In each wheel drive of a robotic mower, two ball bearings (6001, 28 mm outside) are pushed into a bored housing from the motor's side, and something must keep them from creeping back when the wheel is shoved inward. From the bearing's face, the bore narrows from 29 to 28 mm within the last 1 mm before the bearing, and the motor's flat pilot face closes it 14 mm away. A 16 mm shaft collar turns in the middle, as does the bearing's inner ring, 17.1 mm across. Count on 110 N along the axis, the mower resting on its side, in a dry, lightly greased space; 300,000 pieces a year.

This is a plain distance ring. The housing's bore could have had a thread or a groove for a clip instead, but at 300,000 a year a moulded ring is cheaper than another cut. Acetal holds its length well and doesn't mind grease.

It is 13.9 mm long, which leaves 0.1 mm to the motor's face. The length needs a tolerance of +0/-0.1 mm, so that the whole gap is left for errors in the housing's depth and the pilot's height; while these stay under 0.1 mm together, the motor seats fully. Each bearing may be 0.12 mm under its nominal width, so with ring and bearings at their smallest the bearings can move back 0.1 + 0.1 + 2 x 0.12 = 0.44 mm. The shaft's collar stands 1 mm off the pilot, so it still doesn't touch.

The outside tapers from 28.8 mm at the motor to 27.6 at the bearing. The wide end centres the ring in the 29 mm bore, and the narrow end passes the step to 28. Inside it is 23.5 mm or more, well clear of the inner ring and the collar. At the bearing about 2 mm of wall remains, some 160 mm², so 110 N makes only 0.7 MPa.

The model, in CadQuery:

```python
"""Bearing spacer. It backs the bearings' outer rings, and ends 0.1 short of the motor's pilot.

z runs outward along the axle from the middle of the mower: the pilot's face lies at 128, the bearing's at 142.
"""

import math
import cadquery as cq

FINE_DRAFT = 0.6
MOTOR_FACE = 126
PILOT_D = 29
BEARING_AT = 142
SPACER_AT = MOTOR_FACE + 2.1


def slope(angle):
    return math.tan(math.radians(angle))


def post(d, root, tip, draft):
    """A round boss or core pin along z, d across at its root and narrower at its tip."""
    return (
        cq.Workplane("XZ")
        .polyline([(0, root), (d / 2, root), (d / 2 - abs(tip - root) * slope(draft), tip), (0, tip)])
        .close()
        .revolve(360, (0, 0, 0), (0, 1, 0))
    )


spacer = post(PILOT_D - 0.2, SPACER_AT, BEARING_AT, 2.5).cut(post(23.8, SPACER_AT, BEARING_AT, FINE_DRAFT))

result = spacer
```
